A survey drone's right flank needs a cover that keeps rain and fingers off the electronics on its frame. Datum: x forward, y left, z up from the ground, in mm.
- Outer face at y = -43, where the arm hinges' covers sit on it.
- Frame pads at y = -38 have M3 threads at (x, z) = (111, 351) and (-113, 292).
- It meets the roof at y = -35, and the belly at z = 302, falling to 278 between x = -38 and -61. A belly lip 2.6 high rises behind that edge, but not aft of x = -124.5, round the tail's corner, nor at the rear hinge, nor at the leg's foot, which stands close under the edge from x = -38 to 6.
- From x = -54 to 2 the roof carries a hollow rail, which overhangs this shell to y = -41.
- Hinge feet, 30 long and 47 high, pass through at (89.5, 351) and (-91.5, 292). Behind the wall a rubber seal, 1 thick, closes the gap round each.
- Leads on the frame stand out to y = -45 at x = -3.5 and -58.5, from z = 356 to 377. A supply connector stands out to y = -43.2 from x = -20 to 1, z = 358 to 368.
- A camera fairing, nearly round and up to 21 across, lies at y = -37, z = 316, ahead of x = 105.
- A battery button, 29 high at z = 332, reaches forward to x = -124.
- The hull breathes through a 10 x 20 membrane at (-110, 366).
- Outdoors; no flight loads. 2,000 a year.

Nothing pulls on this shell, so it can be thin: PC-ABS with a 1.5 mm wall, moulded in one piece with all its openings. Rain decides the edges. Along the roof the inner half of the wall runs on 2 mm under the neighbour, but under the rail a dam 3 mm high stands in its place. Along the belly the inside is rebated for the lip, except over the leg's foot, where the wall stays whole and only the foot's sloping top sheds the rain. So light rain should run off outside without a gasket. Round the tail's corner there is no lip, and the edges only meet; what seeps in there drains through the belly.

Two bosses reach in from the flank to the frame's pads at y = -38. A well in each leaves a 1.6 mm floor under the screw's head, so the screw clamps a short, solid stack and not a hollow wall. The hinge windows are 31 x 48 mm, half a millimetre clear all round; the rear one runs out through the lower edge, so this shell holds its upper 38 mm and the belly the rest. The battery button's opening has edges that lean 3.5 degrees, because the mould's halves shut on each other there. A slot of 4.5 x 14 mm lets air to the membrane and stays within its outline. Between the hinges a cheek stands out to y = -61 and clears the frame's leads and connector. Two shallow recesses break up the surface.

CAD program (CadQuery, mm):

```python
"""Side shell right."""

import math
import cadquery as cq

WALL = 1.5
CORNER_R = 0.9
SHUT_OFF = 3.5
FLANK_Y = 43
ROOF_Z = 381
TAIL_X = -134
SEAM_Y = 35
SEAM_Z = 302
SEAM_LOW_Z = 278
SEAM_KNEES = (-61, -38)
NOSE_CORNER = (116, SEAM_Y, ROOF_Z, 32, 11.5)
FLANK = [(0, FLANK_Y, 0, 90, 0), (0, SEAM_Y, ROOF_Z, 90, 80), (TAIL_X, SEAM_Y, 0, 132, 0), (-127, SEAM_Y, ROOF_Z, 150, 42), NOSE_CORNER]
CHEEK = [(0, 47.5, 377, 90, 19), (0, SEAM_Y, ROOF_Z - 0.5, 90, 80), (0, FLANK_Y, 324, 90, -54), (-81, 47.5, 377, 150, -3), (46, FLANK_Y, 378, 83, 12), (-32, 61, 337, 20, -56)]
RAIL_X = -26
RAIL_SCREWS = (-41, -11)
LAP, LAP_PLAY, SIDE_LAP, BELLY_LIP = 2, 0.15, (-124.5, 126), (7.5, 76, 2.6)  # the seams overlap, except at the rail, the leg, the rear hinge and the tail's corner, so that rain runs off outside; lip, where it is stout: from, to, height
LIP_T = 1.2
RAIL_DAM = (46, 3)
SCALLOP = [(-121, 375), (-102, 375), (-102, 356), (-121, 349)]  # x, z
CHEEK_GROOVE = [(-63, 33), (-31.5, 33), (-2, 3.5), (3, 3.5), (-30, 36.5), (-63, 36.5)]  # x, and down the cheek from its top
AIR_SLOT = (-110, 366, 4.5, 14)  # x, z, width, height
FRONT_EYE_Y = 37
FRONT_EYE_Z = 316
FRONT_EYE_X = 138
PAD_Y = 38
FRAME_TOP = 368
BAR_X = 114
CAP_FACE = -141
LATCH_Z = 332
LATCH_PAD = (15, 29)
OVERTRAVEL = 1.5
FRONT_ROOT, REAR_ROOT = (89, 351), (-91, 292)  # x, z
FORK_FOOT = (30, 47, 3.5)
FORK_FOOT_SHIFT, SHELL_SCREW_SHIFT = 0.5, 22
LEG_X = -16
SOCKET_FOOT = (39, 266, 301, 3)
X = cq.Vector(1, 0, 0)
Y = cq.Vector(0, 1, 0)


def way(heading, tilt=0):
    h, t = math.radians(heading), math.radians(tilt)
    return cq.Vector(math.cos(t) * math.cos(h), math.cos(t) * math.sin(h), math.sin(t))


def slope(degrees):
    return math.tan(math.radians(degrees))


def side_plane(y):
    """Sketch plane for (x, z); it looks toward -y."""
    return cq.Plane(cq.Vector(0, y, 0), X, -Y)


def post(at, along, d, length, draft=0.0):
    """A round boss or bore; it narrows by the draft as it goes."""
    if draft:
        return cq.Solid.makeCone(d / 2, d / 2 - length * slope(draft), length, cq.Vector(*at), along)
    return cq.Solid.makeCylinder(d / 2, length, cq.Vector(*at), along)


def slab(x, y, z):
    """A block between two values on each axis."""
    return cq.Workplane().box(x[1] - x[0], y[1] - y[0], z[1] - z[0], centered=False).translate((x[0], y[0], z[0]))


def rounded(profile, radius):
    """The wire of a drawn profile, with rounded corners."""
    face = cq.Face.makeFromWires(profile.val())
    return face.fillet2D(radius, face.Vertices()).outerWire()


def pad(plane, size, radius, length, draft=0.0):
    """A rounded rectangular pad or pocket that stands on a plane, with draft."""
    shrink = length * slope(draft)
    ends = []
    for offset_by, less in ((0, 0), (length, shrink)):
        profile = cq.Workplane(plane).workplane(offset=offset_by).rect(size[0] - 2 * less, size[1] - 2 * less)
        ends.append(rounded(profile, max(radius - less, 0.25)))
    return cq.Solid.makeLoft(ends, True)


def recess(plane, points, radius, travel):
    """A shallow pocket with rounded corners; its walls open by 30 degrees along the travel."""
    floor = rounded(cq.Workplane(plane).polyline(points).close(), radius)
    brim = floor.offset2D(travel.Length * slope(30), "intersection")[0].moved(cq.Location(travel))
    return cq.Solid.makeLoft([floor, brim], True)


def faceted(facets, radius, inset, bounds):
    """A convex body under its facets, with rounded edges; inset gives the room inside it."""
    body = slab(*bounds)
    for x, y, z, heading, tilt in facets:
        normal = way(heading, tilt)
        plane = cq.Plane(cq.Vector(x, y, z) - normal * inset, normal=normal)
        body = body.cut(cq.Workplane(plane).rect(1500, 1500).extrude(1000))

    def open_end(e):
        return any(abs(v - limit) < 1e-4 for v, limits in zip(e.Center().toTuple(), bounds) for limit in limits)

    return body.edges().filter(lambda e: not open_end(e)).fillet(max(radius - inset, 0.6))


def creases(body):
    """The sharp inside edges of a part."""
    solid, found = body.solids().val(), []
    for edge in solid.Edges():
        faces = edge.ancestors(solid, "Face").Faces()
        if len(faces) == 2:
            at = edge.positionAt(0.5)
            a, b = (face.normalAt(at) for face in faces)
            if math.degrees(a.getAngle(b)) > 1 and solid.isInside(at + (a - b).normalized() * 0.05):
                found.append(edge)
    return found


ROOTS = [(1, *FRONT_ROOT), (-1, *REAR_ROOT)]
SHELL_SCREWS = [(x + end * SHELL_SCREW_SHIFT, z) for end, x, z in ROOTS]  # under the arm hinges' covers


def below_seam():
    """All that lies under the seam between side shells and belly."""
    rear, front = SEAM_KNEES
    points = [(-190, 200), (190, 200), (190, SEAM_Z), (front, SEAM_Z), (rear, SEAM_LOW_Z), (-190, SEAM_LOW_Z)]
    return cq.Workplane("XZ").polyline(points).close().extrude(90, both=True)


def fork_window(end, x, z):
    plane = cq.Plane(cq.Vector(x + end * FORK_FOOT_SHIFT, FLANK_Y + 1, z), X, -Y)
    return pad(plane, (FORK_FOOT[0] + 1, FORK_FOOT[1] + 1), 4.5, 7.5)


def eye_pod(side, grow=0.0):
    """The fairing of a front stereo camera."""
    rings = []
    for x, width, radius in ((BAR_X - 9, 12, 5.4), (BAR_X + 2, 21, 9.9), (FRONT_EYE_X - 1.5, 20.2, 9.6), (FRONT_EYE_X, 18, 8.6)):
        profile = cq.Workplane("YZ", origin=(x, side * FRONT_EYE_Y, FRONT_EYE_Z)).rect(width + 2 * grow, width + 2 * grow)
        rings.append(rounded(profile, radius + grow))
    return cq.Solid.makeLoft(rings, True)


def latch_room():
    """In a side shell, round the battery's latch button."""
    plane = cq.Plane(cq.Vector(CAP_FACE + 2, SEAM_Y - 1, LATCH_Z), X, Y)
    return pad(plane, (2 * (LATCH_PAD[0] + OVERTRAVEL) + 0.8, LATCH_PAD[1] + 2.6), 3.4, 10, SHUT_OFF)


def flank(inset):
    body = faceted(FLANK, 4, inset, ((-200, 200), (30, 80), (250, 440)))
    body = body.union(faceted(CHEEK, 2.5, inset, ((-200, 200), (SEAM_Y + 2, 80), (250, 440))))
    return body.newObject(creases(body)).fillet(CORNER_R + inset)


def roof_lap(middle, room):
    """The inner half of a side shell's wall runs on under the cover's edge, but for the rail."""

    def run_on(body):
        edge = body.cut(slab((-250, 250), (0, SEAM_Y), (200, 450))).faces("<Y").val()
        return cq.Workplane(obj=cq.Solid.extrudeLinear(edge, Y * -LAP))

    return (
        run_on(middle)
        .cut(run_on(room))
        .cut(slab((RAIL_SCREWS[0] - 6, RAIL_SCREWS[1] + 6), (0, 80), (220, 440)))
        .cut(slab((-200, BAR_X), (0, 80), (220, FRAME_TOP + 1)))
        .cut(slab((0, 200), (0, 80), (220, FRONT_EYE_Z + 14)))
    )


def side_lap(play=0.0):
    """The inner half of the belly's wall runs on up behind the side shell's edge."""
    (rear, front), (low_knee, high_knee), rise = SIDE_LAP, SEAM_KNEES, BELLY_LIP[2] + 2 * play

    def seam(lift):
        return [(rear - 2 * play, SEAM_LOW_Z + lift), (low_knee, SEAM_LOW_Z + lift), (high_knee, SEAM_Z + lift), (front + 2 * play, SEAM_Z + lift)]

    lap = (
        cq.Workplane(side_plane(FLANK_Y - WALL / 2 - 0.1 + play))
        .polyline(seam(-1) + seam(rise)[::-1])
        .close()
        .extrude(WALL / 2 + play)
    )
    socket = cq.Plane(cq.Vector(LEG_X, FLANK_Y + 1, SEAM_Z), X, -Y)
    return lap.cut(pad(socket, (SOCKET_FOOT[0] - 2, 12), 1, 4, -2))  # over the leg's socket the shell keeps its whole wall


def make_side_shell_left():
    room = flank(WALL)
    shell = (
        flank(0)
        .cut(room)
        .cut(slab((-250, 250), (0, SEAM_Y), (200, 450)))
        .cut(below_seam())
        .cut(side_lap(LAP_PLAY))
        .union(roof_lap(flank(WALL / 2), room))
    )
    dam = cq.Plane(cq.Vector(RAIL_X, SEAM_Y, ROOF_Z + RAIL_DAM[1] / 2 - 0.5), X, Y)
    shell = shell.union(pad(dam, (RAIL_DAM[0], RAIL_DAM[1] + 1), 0.8, LIP_T, 2))
    for x, z in SHELL_SCREWS:
        shell = shell.union(post((x, FLANK_Y - 1, z), -Y, 10, FLANK_Y - 1 - PAD_Y, 2))
        shell = shell.cut(post((x, FLANK_Y, z), -Y, 3.4, 8))
        shell = shell.cut(post((x, FLANK_Y + 1, z), -Y, 6.8, FLANK_Y + 1 - PAD_Y - 1.6, 2))
    for root in ROOTS:
        shell = shell.cut(fork_window(*root))
    shell = shell.cut(eye_pod(1, 0.4)).cut(latch_room())
    x, z, width, height = AIR_SLOT
    shell = shell.cut(pad(cq.Plane(cq.Vector(x, FLANK_Y + 1, z), X, -Y), (width, height), 1.5, 4))
    shell = shell.cut(recess(side_plane(FLANK_Y - 0.6), SCALLOP, 4, Y * 2))
    normal = way(*CHEEK[0][3:])
    cheek = cq.Plane(cq.Vector(*CHEEK[0][:3]) - normal * 0.4, X, normal)
    return shell.cut(recess(cheek, CHEEK_GROOVE, 0.8, normal))


result = make_side_shell_left().mirror("XZ")
```
